As medium is pumped out of the feed bottle, sterile air has to flow in. It comes through a disc filter on top of a thin vent tube, and this part connects the two.

The vent tube is 316L, 3 mm outside with a 0.4 mm wall, and ends straight. The part stays on it for good, and the joint must be tight, because a leak would bypass the filter.

The filter weighs 3 g and has a standard male Luer cone: 3.96 mm at the tip, 6% taper, 9 mm long. Users push it on and twist it off by hand. Any other Luer filter should fit as well, so follow ISO 80369-7.

Tube, part and filter are steamed together at 121 °C and wiped with ethanol. 200 a year.

A standard cone at one end and a permanent joint to a very thin tube at the other decide this part. It is turned from 316L, the tube's own steel, whose low carbon content keeps the weld zone resistant to corrosion.

The female cone is 4.29 mm at the mouth and narrows by 6% over 8 mm to 3.81 mm. A 3.96 mm filter tip wedges about 2.5 mm short of the floor, so the cones seal on their flanks over some 5.5 mm, and the tip never bottoms first.

Below the cone, a 3.1 mm bore takes 6 mm of the tube with 0.05 mm of play all round, close enough for a laser weld without filler. The outside tapers from 6.6 to 5 mm at that end. This leaves an edge of 0.95 mm beside the 0.4 mm tube wall, so the two heat more evenly than with the full section. Round the cone's mouth the wall is 1.15 mm.

The part in CadQuery (millimetres):

```python
"""Luer hub."""

import cadquery as cq

hub = (
    cq.Workplane("XZ")
    .polyline([(1.55, 0), (2.5, 0), (3.3, 3), (3.3, 14), (2.145, 14), (1.905, 6), (1.55, 6)])
    .close()
    .revolve(360, (0, 0, 0), (0, 1, 0))
)

result = hub
```
